This is the bottom plate of a welded headstock that turns 3000 kg of pipe. Datum: the front face of the headstock's upright, and its centreline.

- The welded box above it is 500 mm wide and reaches 285 mm back.
- The pad below reaches 100 mm forward, 305 mm back and 352 mm to each side. It has M16 threads 10, 130 and 250 mm back, 290 mm either side.
- Two ground spacers, 7 mm thick, lie between them from 260 to 320 mm out. The headstock must shift 1.5 mm each way until the chucks are in line, and then be fixed for good.
- Cables pass two 70 mm holes, 135 mm back, at -66 and +22 mm (plus is to the left, seen from behind).
- Inside, a terminal block needs two M5 threads 60 mm apart, and two earth lugs an M6 each.

Loads: 14.7 kN down, 255 mm in front, and a turning moment of up to 9.5 kN m about the pipe's axis. 60 a year.

The moment sets the width. With bolts 580 mm apart, 9.5 kN m pulls with 16.4 kN on three M16, or 5.5 kN each; the overhang adds about 5 kN at each rear bolt. The S235 plate is 640 × 300 × 20 mm, so it stands 70 mm out of the box on each side, where a hexagon key gets at the bolts.

The plate is plasma-cut and welded in. Only then are two strips milled 2 mm deep in its underside, because welding would pull them out of true. They run from 255 mm outward, 5 mm wider than the spacers. The rest of the plate stays clear of the pad.

The bolt holes are 19 mm, which gives the 1.5 mm shift. Two 10 mm dowel holes also lie outside the box, so they can be reamed from above, through into the pad, once the chucks are in line.

The model, in build123d:

```python
"""Head base."""

from functools import cache
from build123d import *

PITCH = {4: 0.7, 5: 0.8, 6: 1, 8: 1.25, 10: 1.5, 12: 1.75, 16: 2}
CORE = {4: 3.3, 5: 4.2, 6: 5, 8: 6.8, 10: 8.5, 12: 10.2, 16: 14}
UP = (0, 0, 1)
DOWN = (0, 0, -1)
SIDES = (-1, 1)
THICK = 20
DOWEL_D = 10
LEAD_IN = 0.5
FACING = 2  # milled off a welded plate where something bears on it


def grid(xs, ys):
    return [(x, y) for x in xs for y in ys]


def on(z, points):
    return [(x, y, z) for x, y in points]


BASE_X, BASE_L, BASE_HALF = -135, 300, 320
HEAD_BASE_XS = (BASE_X - BASE_L / 2, BASE_X + BASE_L / 2)
HEAD_BOLTS, HEAD_DOWELS = grid((-250, -130, -10), (-290, 290)), grid([-70], (-290, 290))
BASE_HOLE_D = 19
HEAD_SPACER_YS = (260, BASE_HALF)
SPACER_ROOM = 5
HEAD_CABLE_HOLES = grid([BASE_X], (-66, 22))
CABLE_HOLE_D = 70
HEAD_TERMINAL = (-150, -170)
TERMINAL_HOLES = [(-30, 0), (30, 0)]
HEAD_EARTHS = [(-150, 110), (-45, -125)]


def facing(places, way=UP):
    """Places whose z axis points that way."""
    return [Location(Plane(at, z_dir=way)) for at in places]


def shifted(offsets, points):
    return [(x + u, y + v) for x, y in offsets for u, v in points]


def drill(places, d, depth, along=DOWN):
    with Locations(*facing(places, along)):
        Cylinder(d / 2, depth, align=(Align.CENTER, Align.CENTER, Align.MIN), mode=Mode.SUBTRACT)


def seat(places, d, depth, along=DOWN):
    """A hole that fits something, with its lead-in."""
    drill(places, d, depth, along)
    with Locations(*facing(places, along)):
        Cone(d / 2 + LEAD_IN, d / 2 - LEAD_IN, 2 * LEAD_IN, align=(Align.CENTER, Align.CENTER, Align.MIN), mode=Mode.SUBTRACT)


def tap(places, size, depth, along=DOWN, blind=False):
    drill(places, size, depth, along)
    if blind:
        drill(places, CORE[size], depth + 3 * PITCH[size], along)


def block(xs, ys, zs, mode=Mode.ADD):
    with Locations((sum(xs) / 2, sum(ys) / 2, sum(zs) / 2)):
        Box(*(abs(b - a) for a, b in (xs, ys, zs)), mode=mode)


def rebates(xs, ys, zs):
    """Two milled strips along x, one on each side."""
    for side in SIDES:
        block(xs, [side * y for y in ys], zs, Mode.SUBTRACT)


HEAD_SEAT_EDGE = HEAD_SPACER_YS[0] - SPACER_ROOM
HEAD_TERMINAL_SCREWS = shifted([HEAD_TERMINAL], TERMINAL_HOLES)


def pedestal_base(xs, half, seat_edge, bolts, cable_holes, terminal_screws):
    """Its two seats are milled on the welded pedestal, square to the seat of the chuck's bearing on the upright's front.
    Its dowel holes lie outside the box: they are drilled and reamed from above, on into the plate below, once the chucks are in line."""
    with BuildPart() as base:
        block(xs, (-half, half), (0, THICK))
        rebates(xs, (seat_edge, half), (0, FACING))
        drill(on(THICK, bolts), BASE_HOLE_D, THICK)
        drill(on(THICK, cable_holes), CABLE_HOLE_D, THICK)
        tap(on(THICK, terminal_screws), 5, THICK)
    return base.part


@cache
def make_head_base():
    with BuildPart() as base:
        add(pedestal_base(HEAD_BASE_XS, BASE_HALF, HEAD_SEAT_EDGE, HEAD_BOLTS, HEAD_CABLE_HOLES, HEAD_TERMINAL_SCREWS))
        seat(on(THICK, HEAD_DOWELS), DOWEL_D, THICK)
        tap(on(THICK, HEAD_EARTHS), 6, THICK)
    return base.part


result = make_head_base()
```
